Half the housing of a corded hand mixer, fitted last over the works. Datum: underside at the joint plane, midway between the beaters; x to the heel, z up; mm.

- Other half: 2.9 tapping screws arrive at (x, z) (-18, 11), (-19, 95), (60, 119), (123, 100), (126, 11). Their wells, 10 across, reach 21, 9, 3, 9 and 21 past the joint plane; the screws stand out 10.5 more.
- Drive: rubber caps 16 × 6.5, reaching 35 out, at (2, 19.25) and (75, 30); squeeze 0.3 a side.
- Gears: two wheels 30.7 across at x 0, 17.3 out, z 26 to 34. Motor 50 wide from x 23 on, axis z 30; its flange, 53 wide, x 20.2 to 23, z 18 to 41, covers the opening it needs in the gear wall.
- Switch plate: edge 2.5 × 12, 18 out, at (5.55, 82).
- Board: edge 1.6 × 28, 20 out, at (128.2, 76).
- Socket plate: 24 × 57 at x 3.5, down to z -5.5; brim 28 × 61, z 3.5 to 5.
- Speed drum: radius 14 about z 119, x 7 to 17; its tab reaches radius 22 and swings 37.5 degrees each way.
- Ejector: 18 button at x -14.5; collar 24 wide, z 115 to 118; stem 42 wide, x -5.1 to -1.9 at z 53.5; moves 7 down. Its spring, 13 across, stands at z 105.5 on the other half's shelf, which reaches 6.6 past the joint plane.
- Fan: 46 across, x 92 to 103, axis z 30; air enters at the nose, leaves at the heel.
- Closed handle; stands on its heel between jobs; gear grease kept from wiring.
- Mains inside; 200,000 a year.

Everything this half touches lies square to the joint plane, so one straight pull can form all of it but the shallow dots of the speed scale. I injection mould it in flame-retardant ABS, with a nominal wall of 2 mm and 1.5 degrees of draft on the outside.

It closes blind over parts that already stand in the other half. The seats for caps, switch plate and board therefore have ramps at their mouths, which lead each edge in. A 1.5 mm tongue along the seam enters the other half and lines up the two skins.

Five bosses take the screws, so no screw shows on this side. Walls with a roof close off the gears. Their draft thickens them from 0.9 mm at the joint to 1.7 mm at the flank, so sink marks may show there. Another wall, with a 34 mm eye, makes the fan draw through the motor instead of stirring its own air. Four slots at the nose and four at the heel start only 1.3 mm high and widen outwards, so they release from the tool.

The part in build123d (millimetres):

```python
"""Near shell."""

from functools import cache
from math import cos, radians, sin, sqrt, tan
from build123d import *

SECTIONS = [
    ((58, 0), (58, 1), 4, (58, 71), 7, (58, 77.5)),  # underside and motor hump
    ((32, 0), (32, 1), 4, (32, 74), 7, (38, 81)),
    ((12, 0), (12, 1), 4, (21, 66), 8, (29, 81)),
    ((-10, 0), (-9, 1), 4, (13, 54), 7, (25.5, 81.5)),
    ((-22, 0), (-21, 1), 4.5, (7, 46), 5, (23.5, 82)),
    ((-30.5, 0), (-29, 1), 5.5, (1, 44), 4, (21.5, 83)),  # nose
    ((-31.5, 9), (-29, 10), 5, (1, 51), 3, (20.5, 84.5)),
    ((-32, 32), (-29, 32), 4, (1.5, 65), 3, (19.5, 87.5)),
    ((-32, 71), (-30, 71), 4, (3, 83), 3, (19, 93)),
    ((-32, 103), (-31, 103), 4, (5, 100), 3, (19, 99)),
    ((-32, 118), (-30.5, 117), 4, (7, 107), 3, (20, 103.5)),
    ((-22, 130), (-21, 127), 4, (11, 112), 3, (23, 107)),
    ((-5, 133), (-4, 129), 5, (17, 114), 3, (27.5, 109)),  # handle
    ((24, 134), (24, 129), 5, (30, 115), 3, (35, 109)),
    ((52, 132.5), (52, 128), 5, (52, 113), 3, (52, 108)),
    ((76, 130.5), (75, 126), 5, (74, 110), 3, (72, 104.5)),
    ((98, 124.5), (97, 120.5), 5, (94, 106), 3, (88, 100)),
    ((117, 117.5), (116, 115), 5, (107, 101), 3, (97, 97.5)),
    ((127, 117.5), (126, 116), 5.5, (112, 95), 3, (101, 95.5)),  # flared tail
    ((135.5, 118.5), (134.5, 117), 6, (114.5, 90), 3, (103, 93)),
    ((136, 108), (135, 107), 5.5, (116, 84), 3, (103.5, 90)),
    ((136, 81), (135, 81), 4, (116.5, 74), 3, (103, 84)),  # heel
    ((136.5, 34), (135.5, 34), 4.5, (116, 61), 3, (101.5, 77)),
    ((137, 9), (136, 10), 5.5, (116, 51), 3, (100, 73)),
    ((137, 0), (136, 1), 6, (115, 44), 4, (98, 71)),
    ((129, 0), (128, 1), 4.5, (109, 46), 5, (95, 70)),
    ((112, 0), (112, 1), 4, (100, 54), 8, (91, 69.5)),
    ((86, 0), (86, 1), 4, (85, 63), 8, (81, 71)),
]
HALF_WIDTH, WIDEST_Z, FLANK_R = 38, 19, 245
FLARE, FLARE_X, TAIL_X, TAIL_Z = 2, 105, 135, 116
WALL, DRAFT, PLAY = 2, 1.5, 0.2
PAD_X, PAD_L, PAD_DEPTH, PAD_Y, PAD_R, REAR_FOOT_X, REAR_FOOT_L = 3.5, 24, 5.5, 28.5, 2.5, 100, 7  # socket plate and rear foot
HEEL_FOOT_Z, HEEL_FOOT_H, HEEL_FOOT_W, HEEL_FOOT_Y = 15.5, 7, 4, 32.5
VENT_Z, VENT_PITCH, VENTS, VENT_L, VENT_H = 27.5, 5, 4, 14, 1.3
VENT_ROWS = [(-30, 9), (137.5, 12)]  # nose and heel: x, and where the slots end, from the seam
TICK_X, TICK_D, TICK_DEPTH = 2.5, 1.2, 0.2  # dots of the speed scale
BRIM_Z = 3.5
BRIM_W = 2
BRIM_T = 1.5
LIP, PAST_SEAM = 1.5, 3  # tongue and rebate in the seam
RIB, RIB_DRAFT, PARTITION, SEAT_GRIP, RAMP_W, RAMP_H, RAMP_ANGLE = 1.2, 0.6, 0.9, 3, 2.6, 3, 35
CHAMBER_X, CHAMBER_Z = (-18, 24.3), 53.5  # walls and roof round the gears
CASE_SCREWS = [(CHAMBER_X[0], 11, 21), (-19, 95, 9), (60, 119, 3), (123, 100, 9), (126, 11, 21)]  # x, z, boss top from the seam; far side
BOSS_D, PILOT_D, CLEAR_D, WELL_D, WELL_FLOOR = 5.8, 2.3, 3.2, 6.6, 2.5
AXIS_Z = 30
WEB_Z = 18
WEB_T = 2.5
MOTOR_W = 50
SPIGOT_D = 16
LUG_X, LUG_W, LUG_Y, MOUNT_T, MOUNT_GRIP, SQUEEZE = (2, 75), 12, 33, 2, 4, 0.3
LUGS = [(LUG_X[0], WEB_Z + WEB_T / 2), (LUG_X[1], AXIS_Z)]  # on the gear frame and on the motor's rear bracket
BAFFLE_X, BAFFLE_EYE = 89.3, 34
LEAD_D, TRAP_Y, TRAP_Z = 1.4, 8, 58
BUTTON_X, BUTTON_D, BUTTON_Z, STROKE = -14.5, 18, 139, 7
COLLAR_X, COLLAR_Z, COLLAR_W, STEM_X, STEM_T, STEM_LEAN = -26.5, 115, 24, -4, 3, 2
COLLAR_TOP = COLLAR_Z + STEM_T
FOOT_W = 42
SPRING_Z = 105.5
SPRING_D = 13
SHELF_T, SHELF_Y, GUSSET_X, GUSSET_Y, GUSSET_H = 1.5, 6.6, 4, 5.8, 6.5
PLATE_X, PIVOT_Z = 6.8, 119
SETTINGS = (37.5, 22.5, 7.5, -7.5, -22.5, -37.5)
DRUM_R = 14
DRUM_L = 10
TAB_R = 22
SLOT_Z = 125
LEVER_GAP = 0.2
PLATE_T = 2.5
PLATE_L = 43
TENON_L = 12
TENON_W = 36
WAIST_W = 22
BOARD_X, BOARD_Z, BOARD_L, BOARD_W, BOARD_T, BOARD_PLAY, BOARD_GRIP, BOARD_LIP = 129, 76, 40, 28, 1.6, 0.3, 16, 1.5
CORD_X = 119
CORD_Z = 26
CORD_HOLE = 9
CLAMP_Y = 16
CLAMP_Z = 46
CLAMP_HOLES = 13
CLAMP_GAP = 3.7


def flank(x, z):
    """Half the housing's width: one arc from underside to handle, which flares at the tail."""
    flare = FLARE * (max(x - FLARE_X, 0) / (TAIL_X - FLARE_X) * z / TAIL_Z) ** 2
    return HALF_WIDTH - FLANK_R + sqrt(FLANK_R**2 - (z - WIDEST_Z) ** 2) + flare


def eased(line, cuts):
    """An open polygon with each corner cut back by its cut, a quarter of a side at most."""
    corners = zip(line, line[1:], line[2:], cuts)
    return [line[0], *(p + (q - p) * min(0.25, cut / (q - p).length) for a, p, b, cut in corners for q in (a, b)), line[-1]]


def around(ring):
    """Each item of a ring between its two neighbours."""
    return zip([ring[-1], *ring], ring, [*ring[1:], ring[0]])


@cache
def housing_net():
    """The sections of the near half, rounded, filled in round the opening, and raised to the flank."""
    rows = []
    for before, (seam, edge, rounding, scoop, blend, eye), after in around(SECTIONS):
        depth = flank(*scoop)
        seam, edge, scoop, eye = (Vector(x, y, z) for (x, z), y in zip((seam, edge, scoop, eye), (0, -depth, -depth, 0)))
        inward = [Vector(after[k][1] - before[k][1], 0, before[k][0] - after[k][0]).normalized() for k in (0, 5)]
        outer, inner = (Vector(0, -1, 0) + way * tan(radians(lean)) for way, lean in zip(inward, (DRAFT, -DRAFT)))
        line = [seam - outer * PAST_SEAM, seam + outer * depth * 0.45, edge, scoop, eye + inner * depth * 0.3, eye - inner * PAST_SEAM]
        cuts = [depth, rounding, blend, depth]
        line = eased(eased(line, cuts), [cut / 2 for cut in cuts for _ in range(2)])
        line[9:9] = [line[8] + (line[9] - line[8]) * k / 4 for k in (1, 2, 3)]  # across the flank
        rows.append([Vector(p.X, p.Y / depth, p.Z) for p in line])
    for _ in range(2):
        rows = [[p + (q - p) / 4 for p, q in zip(row, other)] for a, row, b in around(rows) for other in (a, b)]
    return [[Vector(p.X, p.Y * flank(p.X, p.Z), p.Z) for p in row] for row in rows]


@cache
def skin(inset):
    """The solid near half, lofted round the hand opening, so far inside the outer face. It runs on past the seam."""
    sections = []
    for before, row, after in around(housing_net()):
        sides = [(b - a).normalized() for a, b in zip(row, row[1:])]
        along = [a + b for a, b in zip([sides[0], *sides], [*sides, sides[-1]])]
        poles = [p + (b - a).cross(way).normalized() * inset for a, p, b, way in zip(before, row, after, along)]
        poles[0].Y = poles[-1].Y = PAST_SEAM
        spans = len(poles) - 3
        sections.append(Wire(Edge.make_bspline(poles, [0] * 3 + list(range(spans + 1)) + [spans] * 3, 3)))
    face = Shell.make_loft([*sections, sections[0]]).face()
    eye, seam = face.edges().filter_by(lambda e: e.is_closed).sort_by(SortBy.LENGTH)
    return Solid(Shell([face, Face(Wire(seam), [Wire(eye)])]))


def rib(x0, x1, z0, z1, tip, draft=RIB_DRAFT, end=HALF_WIDTH + 1):
    """A drafted block from its tip, so far from the seam, out through the near flank."""
    with BuildPart() as block:
        with BuildSketch(Plane.XZ.offset(tip)):
            Polygon((x0, z0), (x1, z0), (x1, z1), (x0, z1), align=None)
        extrude(amount=end - tip, taper=-draft)
    return block.part


def drafted(length):
    """How far a rib's face leans over that length."""
    return length * tan(radians(RIB_DRAFT))


def post(x, z, d, tip, draft=RIB_DRAFT, end=HALF_WIDTH + 1):
    """A drafted round from its tip, so far from the seam, out through the near flank."""
    with BuildPart() as cone:
        with BuildSketch(Plane((x, 0, z), (0, 0, 1), (-1, 0, 0))):
            Polygon((0, -tip), (0, -end), (d / 2 + (end - tip) * tan(radians(draft)), -end), (d / 2, -tip), align=None)
        revolve(axis=Axis((x, 0, z), (0, 1, 0)))
    return cone.part


def boss(x, z, tip):
    return post(x, z, BOSS_D, tip) - post(x, z, PILOT_D, tip, -RIB_DRAFT)


def seat(x, z, width, height, edge, grip, play, ramps):
    """A pocket of ribs round the edge of a plate, with a cross rib for its floor, and four ramps if it closes blind."""
    mouth, half = edge - grip, RIB / 2
    u, v = ((size + play) / 2 + drafted(grip) for size in (width, height))

    def block(dx, dz, *more):
        return rib(x - dx, x + dx, z - dz, z + dz, *more)

    with BuildPart() as pocket:
        add(block(u + RIB, v + RIB, mouth))
        if ramps:
            add([block(u + RAMP_W, half, mouth - RAMP_H), block(half, v + RAMP_W, mouth - RAMP_H)])
            add(block(u, v, mouth, RAMP_ANGLE, mouth - RAMP_H), mode=Mode.SUBTRACT)
        add(block(u, v, mouth, -RIB_DRAFT), mode=Mode.SUBTRACT)
        add(block(*((half, v + half) if u > v else (u + half, half)), edge + play / 2))
    return pocket.part


@cache
def body(inset):
    """The skin with the feet; inset by a wall, it is the room inside."""
    with BuildPart() as solid:
        with BuildSketch(Plane.XZ.offset(-PAST_SEAM)), Locations((REAR_FOOT_X, 0)):
            RectangleRounded(REAR_FOOT_L - 2 * inset, 2 * (PAD_DEPTH - inset), 2 - inset / 2)
        extrude(amount=PAST_SEAM + PAD_Y - inset, taper=RIB_DRAFT)
        fillet(solid.edges().group_by(Axis.Y)[0], 1.5 - inset / 2)
        if not inset:
            with BuildSketch(Plane.XZ.offset(-PAST_SEAM)), Locations((TAIL_X, HEEL_FOOT_Z)):
                RectangleRounded(2 * HEEL_FOOT_H, HEEL_FOOT_W, 1.5)
            extrude(amount=PAST_SEAM + HEEL_FOOT_Y, taper=RIB_DRAFT)
            fillet(solid.edges().group_by(Axis.Y)[0], 0.8)
        add(skin(inset))
    return solid.part


def lip(far):
    """What the far shell's rebate takes away, or the near shell's tongue is cut from."""
    outline = skin(WALL / 2 + (0 if far else PLAY / 2)).faces().filter_by(GeomType.PLANE)[0]
    return Solid.extrude(Pos(0, -PAST_SEAM, 0) * outline, (0, -LIP - PLAY if far else LIP, 0))


def partitions(far):
    """Walls whose halves meet just past the seam: the near shell's stand as high as its tongue."""
    (x0, x1), half = CHAMBER_X, PARTITION / 2
    front, back = stem_x(CHAMBER_Z + STROKE) - STEM_T - PLAY, stem_x(CHAMBER_Z) + PLAY
    slot = [(0, -FOOT_W / 2 - PLAY), (PLAY, -1), (RAMP_W, PAST_SEAM)]
    with BuildPart() as walls:
        add(rib(x0 - half, x1 + half, 0, CHAMBER_Z + half, -WALL))  # gear chamber: grease stays in; leads, flour and cooling air stay out
        add(rib(x0 + half, x1 - half, -1, CHAMBER_Z - half, -WALL, -RIB_DRAFT), mode=Mode.SUBTRACT)
        with BuildSketch(Plane.XY.offset(CHAMBER_Z)):  # a flared slot guides the ejector's stem
            Polygon(*[(back + x, y) for x, y in slot], *[(front - x, y) for x, y in reversed(slot)], align=None)
        with BuildSketch(Plane.YZ.offset(x1)), Locations((0, AXIS_Z)):  # the gear frame's flange covers the motor's opening
            Trapezoid(SPIGOT_D + 6, MOTOR_W + 1, 85, rotation=90)
        extrude(amount=RIB, both=True, mode=Mode.SUBTRACT)
        if not far:  # the far shell's first screw well stands in the front wall
            x, z, top = CASE_SCREWS[0]
            add([post(x, z, WELL_D + 4.4, -PAST_SEAM, -1, top), post(x, z, BOSS_D - 1, 0)], mode=Mode.SUBTRACT)
        add(rib(BAFFLE_X, BAFFLE_X + PARTITION, 0, BUTTON_Z, -WALL))  # across body and handle; the fan draws through its eye
        with Locations(Plane.YZ * Pos(0, AXIS_Z, BAFFLE_X)):
            Cylinder(BAFFLE_EYE / 2, 8, mode=Mode.SUBTRACT)
    return walls.part


def ledges(front, tip, end=HALF_WIDTH + 1):
    """The shelf at the foot of the ejector's spring, and the stop over its collar. Only the far shell's shelf reaches under the spring."""
    shelf, stop = SPRING_Z - drafted(SPRING_D), COLLAR_TOP + drafted(COLLAR_W / 2 - tip)
    return [rib(front, STEM_X - STEM_T - 0.7, shelf - SHELF_T, shelf, tip, end=end),
            rib(front, BUTTON_X - BUTTON_D / 2 - 0.7, stop, stop + RIB, tip, end=end)]


def overhangs():
    """The far shell's wells and ledges reach across the seam, so that the sprung ejector stays put in the open case."""
    return [*(post(x, z, WELL_D + 3, -top, end=PAST_SEAM) for x, z, top in CASE_SCREWS), *ledges(COLLAR_X, -SHELF_Y, PAST_SEAM)]


def fittings(far):
    """Ribs, seats and bosses inside a shell. The far seats are deep and hold their parts upright; the near ones have ramps."""
    plate_grip, board_grip, gusset_tip = ((TENON_W - WAIST_W - 1) / 2, BOARD_GRIP, GUSSET_Y) if far else (SEAT_GRIP, SEAT_GRIP, SHELF_Y + PLAY)
    lower_stop, window = COLLAR_Z - STROKE - drafted(COLLAR_W / 2 - gusset_tip), BOARD_W / 2 - BOARD_LIP
    with BuildPart() as inside:
        add(partitions(far))
        for x, z in LUGS:
            add(seat(x, z, LUG_W + 2 * MOUNT_T, WEB_T + 2 * MOUNT_T, LUG_Y + MOUNT_T, MOUNT_GRIP + MOUNT_T, -2 * SQUEEZE, not far))
        add(seat(PLATE_X - PLATE_T / 2, PIVOT_Z - PLATE_L + TENON_L / 2, PLATE_T, TENON_L, TENON_W / 2, plate_grip, PLAY, not far))
        add(seat(BOARD_X - BOARD_T / 2, BOARD_Z, BOARD_T, BOARD_W, BOARD_L / 2, board_grip, BOARD_PLAY, not far))
        add(rib(PAD_X - PAD_L / 2 - BRIM_W, PAD_X + PAD_L / 2 + BRIM_W, 0, BRIM_Z - drafted(PAD_Y + BRIM_W + WALL), -WALL))  # kerb under the socket plate's brim
        add(rib(PAD_X - PAD_L / 2, PAD_X + PAD_L / 2, BRIM_Z + BRIM_T + PLAY, BRIM_Z + BRIM_T + PLAY + RIB, PAD_Y - 1))  # keeper over it
        add(ledges(BUTTON_X - BUTTON_D, -SHELF_Y if far else gusset_tip))
        for x in (BUTTON_X - GUSSET_X, BUTTON_X + GUSSET_X):  # gussets fence the spring's foot in, and stop the stroke
            add(rib(x - RIB / 2, x + RIB / 2, lower_stop - GUSSET_H, lower_stop, gusset_tip))
        for x, z, top in CASE_SCREWS:
            add(post(x, z, WELL_D + 3, -top) if far else boss(x, z, top))
        if far:  # a window for the board's parts, bosses and saddle of the cord clamp, and a slot in the baffle that traps two leads
            add(rib(BOARD_X - 4, BOARD_X + 3, BOARD_Z - window, BOARD_Z + window, 0, -RIB_DRAFT, BOARD_L / 2 - SEAT_GRIP), mode=Mode.SUBTRACT)
            add([boss(CORD_X + side * CLAMP_HOLES / 2, CLAMP_Z, CLAMP_Y) for side in (-1, 1)])
            add(rib(CORD_X - 4.5, CORD_X + 4.5, CLAMP_Z - RIB / 2, CLAMP_Z + RIB / 2, CLAMP_Y + CLAMP_GAP))
            with BuildSketch(Plane.YZ.offset(BAFFLE_X)), Locations((0, TRAP_Z)):
                Trapezoid(2 * LEAD_D, 3 * TRAP_Y, 88, rotation=90)
            extrude(amount=2 * RIB, both=True, mode=Mode.SUBTRACT)
    return inside.part


@cache
def hollow(far):
    return body(WALL) - fittings(far)


@cache
def notches():
    """Openings in the seam for the speed lever, the button and the socket plate."""
    x0, x1 = PLATE_X + LEVER_GAP - 0.5, PLATE_X + LEVER_GAP + DRUM_L + 0.5
    with BuildPart() as cuts:
        with BuildSketch(Plane.YZ):
            with Locations((0, PIVOT_Z)):
                Circle(DRUM_R + 2 * PLAY)
            with Locations((0, SLOT_Z + TAB_R)):
                Rectangle(2 * TAB_R, 2 * TAB_R)
        extrude(amount=x1 + 1)
        add(rib(x0, x1, 0, BUTTON_Z, -PAST_SEAM - 1, -RIB_DRAFT), mode=Mode.INTERSECT)
        with Locations((BUTTON_X, 0, BUTTON_Z)):
            Cylinder(BUTTON_D / 2 + 2 * PLAY, 2 * (BUTTON_Z - PIVOT_Z))
        with BuildSketch(Plane((PAD_X, 0, -1))) as opening:
            Trapezoid(PAD_L + drafted(4 * PAD_Y), 2 * PAD_Y + PLAY, 90 + RIB_DRAFT)
            fillet(opening.vertices(), PAD_R)
        extrude(amount=BRIM_Z + 2)
    return cuts.part


def windows(far):
    """Vent slots round nose and heel, the dots of the speed scale, and the far shell's cord hole."""
    with BuildPart() as cuts:
        for x, end in VENT_ROWS:
            with BuildSketch(Plane.XZ.offset(end)), Locations((x, VENT_Z)), GridLocations(0, VENT_PITCH, 1, VENTS):
                SlotOverall(VENT_L, VENT_H)
            extrude(amount=HALF_WIDTH + 1 - end, taper=-DRAFT)
        for angle in SETTINGS[:len(SETTINGS) // 2]:
            pointer = Axis((TICK_X, 0, PIVOT_Z), (0, *polar(1, 90 + angle)))
            spot, normal = max(skin(0).find_intersection_points(pointer), key=lambda hit: hit[0].Z)
            with Locations(Plane(spot, z_dir=normal)):
                Cone(TICK_D / 2 - TICK_DEPTH, TICK_D / 2 + TICK_DEPTH, 2 * TICK_DEPTH)
        if far:  # the cord leaves sideways, so that the mixer stands on its heel
            add(post(CORD_X, CORD_Z, CORD_HOLE, HALF_WIDTH - 2 * WALL, 0))
    return cuts.solids()


def wells():
    """The far shell's stepped screw holes."""
    return [post(x, z, WELL_D, WELL_FLOOR - top) + post(x, z, CLEAR_D, -top, 0) for x, z, top in CASE_SCREWS]


def stem_x(z):
    """The back of the ejector's leaning stem at that height."""
    return STEM_X + (COLLAR_Z - z) * tan(radians(STEM_LEAN))


def polar(r, angle):
    return r * cos(radians(angle)), r * sin(radians(angle))


far = False

with BuildPart() as half:
    add(body(0))
    split(bisect_by=Plane.XZ)
    add(lip(far), mode=Mode.SUBTRACT if far else Mode.ADD)
    add(hollow(far), mode=Mode.SUBTRACT)
    add([notches(), *windows(far)], mode=Mode.SUBTRACT)
    if far:
        add(overhangs())
        add(wells(), mode=Mode.SUBTRACT)

result = half.part
```
